Top and sides of a robot cell's floor base, indoors; 100 a year. Datum: x from the middle, y from the front, z from the floor.
- Pallets stop at x = ±375; pedestal and cabinet stand at z = 165.
- End plates 3.42 mm thick close y = 0 and 1716.
- Fork passages, 255 mm wide and up to z = 95, cross at y = 650 and 1117.
- Pedestal, about y = 865: M12 at (±115, ±55) and (±55, ±115), 12 mm dowels at (−115, −115) and (115, 115). A threaded, reamed 12.7 mm plate beneath takes its 1534 N m.
- Cabinet: M5 at x = ±193, y = 80, 405, 735, 767, 971, 1003, 1150, into strips beneath.
- Each side: M10 at y = 1539 and 1631, z = 62 and 132; 16 mm grommet hole (1576, 120); M18 sensor (1406, 60); M6 (1285, 42), (1451, 118).
- 30 mm grommet hole at (0, 1110).
- Floors are uneven by 5 mm.

The base needs a flat top and two straight sides square to it, so I fold one channel from 2.66 mm S235. Two bends replace two welds 1.7 m long, which would pull the top out of flat. The skirts also stiffen the sheet lengthwise.

They end 8 mm above the floor, clear of its 5 mm unevenness. The channel is 1709 mm long and fits between the end plates.

All holes are laser cut before folding, and none is threaded: 2.66 mm holds little more than three turns of M5. Screws pass through to the plates and strips below. The M5 holes are 6 mm, which takes up errors of folding and welding. Bolts and dowels of the pedestal all pass through 13.5 mm holes, because the reamed plate beneath does the locating and the sheet is only clamped.

The fork openings are cut to the passages' clear size, so the passage walls can butt against the inside of the skirts. Powder coat follows welding.

CAD program (CadQuery, mm):

```python
"""Deck."""

import cadquery as cq

CLEAR = {3: 3.4, 4: 4.5, 5: 5.5, 6: 6.6, 8: 9.0, 10: 11.0, 12: 13.5, 16: 17.5}
AXIS_Y = 865
DECK_Z, SKIRT_Z, BASE_HALF, BASE_LONG = 165, 8, 375, 1716
DECK_T = 2.66
DECK_R = 3
BASE_END_T = 3.42
TUNNEL_R = 2
FORKS_Y, FORK_WIDE, FORK_TOP = (650, 1117), 255, 95
WING_DEEP = 250
WING_Y = BASE_LONG - WING_DEEP / 2
WING_BOLTS_Y = (-52, 40)
WING_BOLTS_Z = (62, 132)
WING_BOLTS = [(y, z) for y in WING_BOLTS_Y for z in WING_BOLTS_Z]
SIDE_PLATE_AT = (1368, 80)
CORNER_BLOCK = (60, 60)  # the sensors look at the pallet's corner block, so far from the corner and above the floor
SIDE_SCREWS = [(-83, -38), (83, 38)]
POST_BOLTS = [(sx * x, sy * y) for x, y in ((115, 55), (55, 115)) for sx in (-1, 1) for sy in (-1, 1)]
POST_DOWELS = [(-115, -115), (115, 115)]
HEM_SCREW_X = 193
HEM_SCREWS_Y = ((80, 405, 735), (767, 971), (1003, 1150))


def deck_holes(points, d):
    """Holes down through the deck's top, at points of x and y."""
    return cq.Workplane("XY", origin=(0, 0, DECK_Z)).pushPoints(points).circle(d / 2).extrude(-DECK_T)


def skirt_holes(points, d):
    """Holes across both skirts, at points of y and z."""
    return cq.Workplane("YZ").pushPoints(points).circle(d / 2).extrude(BASE_HALF, both=True)


def hem_screws():
    return [(side * HEM_SCREW_X, y) for side in (-1, 1) for row in HEM_SCREWS_Y for y in row]


DECK_CABLE_AT, WING_CABLE_Y, WING_CABLE_Z = (0, 1110), -15, 120
SENSOR_D = 18
SIDE_EYE = (BASE_LONG - WING_DEEP - CORNER_BLOCK[0] - SIDE_PLATE_AT[0], CORNER_BLOCK[1] - SIDE_PLATE_AT[1])


def on_skirt(y, z):
    """A spot on the skirts, from the middle of the side plate."""
    return (SIDE_PLATE_AT[0] + y, SIDE_PLATE_AT[1] + z)


GROMMETS = {"Deck grommet": 30, "Wing grommet": 16}

# bent sheet: the top and two skirts
deck_long = BASE_LONG - 2 * BASE_END_T
outside = (
    cq.Workplane("XY", origin=(0, BASE_LONG / 2, SKIRT_Z))
    .box(2 * BASE_HALF, deck_long, DECK_Z - SKIRT_Z, centered=(True, True, False))
    .edges("|Y and >Z")
    .fillet(DECK_R + DECK_T)
)
inside = (
    cq.Workplane("XY", origin=(0, BASE_LONG / 2, SKIRT_Z))
    .box(2 * (BASE_HALF - DECK_T), deck_long, DECK_Z - DECK_T - SKIRT_Z, centered=(True, True, False))
    .edges("|Y and >Z")
    .fillet(DECK_R)
)
deck = outside.cut(inside)

# fork tunnels
forks = (
    cq.Workplane("XY")
    .pushPoints([(0, y) for y in FORKS_Y])
    .box(2 * BASE_HALF, FORK_WIDE, 2 * FORK_TOP)
    .edges("|X")
    .fillet(TUNNEL_R)
)
deck = deck.cut(forks)

deck = (
    deck.cut(deck_holes(hem_screws(), CLEAR[5] + 0.5))
    .cut(skirt_holes([on_skirt(*p) for p in SIDE_SCREWS], CLEAR[6]))
    .cut(skirt_holes([on_skirt(*SIDE_EYE)], SENSOR_D + 1))
    .cut(deck_holes([(x, AXIS_Y + y) for x, y in POST_BOLTS + POST_DOWELS], CLEAR[12]))
    .cut(deck_holes([DECK_CABLE_AT], GROMMETS["Deck grommet"]))
    .cut(skirt_holes([(WING_Y + y, z) for y, z in WING_BOLTS], CLEAR[10]))
    .cut(skirt_holes([(WING_Y + WING_CABLE_Y, WING_CABLE_Z)], GROMMETS["Wing grommet"]))
)

result = deck
```
